Bring the light of a small lamp on a circuit board to a relay's front. There are two lamps per relay, 5.1 mm apart sideways, so 200,000 pieces a year.

Everything is measured from the centre of the hole in the cover's back. The hole is 3.2 wide and 1.4 high, straight for 1.84 mm, then flared for 0.86 mm to the outside. The board's face lies 8.8 behind the cover's back. Its upper edge is only 0.1 above the centre, so the lamp, in line with the hole sideways, sits wholly below that edge; keep 2.5 mm clear across it and 1 mm above it. A case wall runs 0.45 above the centre, from 1.5 behind the cover. Below and to one side turns a disc of 15.8 diameter, its axis 7.5 down and 7.5 across.

The piece is pushed into the cover from behind before the cover goes on, and must not fall out or be pushed onto the lamp from outside. The board is live.

Clear polycarbonate carries the light and insulates the live board from the front. It is injection moulded in a polished mould, lying flat, because the light should meet smooth faces.

The front end, 2.9 x 1.2 and 2 long, enters the hole and stays 0.7 below the outer face. Thin ribs make it 3.3 wide in the 3.2 hole; they crush and hold it.

Behind the cover the guide widens to 4.2, so a shoulder of 0.5 each side stops it from coming out forwards. Two guides at 5.1 still have 0.9 between them. The wide part reaches only 0.25 up, under the case wall, and 1.2 down, where its corner clears the disc by 0.4.

It runs 8.6 back and ends in two feet with a 2.8 gap, 1.2 deep, astride the lamp. If someone pushes from outside, the feet land on the board after 0.2 mm, and the lamp stays untouched.

The part in build123d (millimetres):

```python
"""Light guide. Crush ribs keep it in the cover; two feet astride its lamp stop it on the front board"""

from build123d import *

DRAFT = 0.5
FRONT = -90
FACE_T = 1.6
RECESS = 1.1
COVER_BACK = FRONT + FACE_T + RECESS
GUIDE = (3.2, 1.4)
BOARD_T = 1.6
BOARD_FRONT = -76.9
PANEL_Y = BOARD_FRONT - BOARD_T
CUT = Mode.SUBTRACT


def at_z(z):
    return Plane.XY.offset(z)


def span(size, middle=0):
    return middle - size / 2, middle + size / 2


def prism(plane, points, depth, mode=Mode.ADD, taper=0, both=False):
    with BuildSketch(plane) as outline:
        Polygon(*points, align=None)
    return extrude(outline.sketch, depth, dir=plane.z_dir, taper=taper, both=both, mode=mode)


def pad(plane, u, v, depth, mode=Mode.ADD, taper=DRAFT, both=False):
    """A drafted rectangular pad or pocket over the spans u and v."""
    (u0, u1), (v0, v1) = sorted(u), sorted(v)
    return prism(plane, [(u0, v0), (u1, v0), (u1, v1), (u0, v1)], depth, mode, taper, both)


reach = COVER_BACK - PANEL_Y + 0.2
with BuildPart() as guide:
    pad(Plane.XY, span(GUIDE[0] - 0.3), span(GUIDE[1] - 0.2), 2, taper=0)
    pad(Plane.XY, span(GUIDE[0] + 0.1), span(0.4), 1.6, taper=0)
    pad(Plane.XY, span(GUIDE[0] + 1), (-1.2, 0.25), reach, taper=0)
    pad(at_z(reach), span(2.8), span(4), 1.2, CUT, 0)

result = guide.part
```
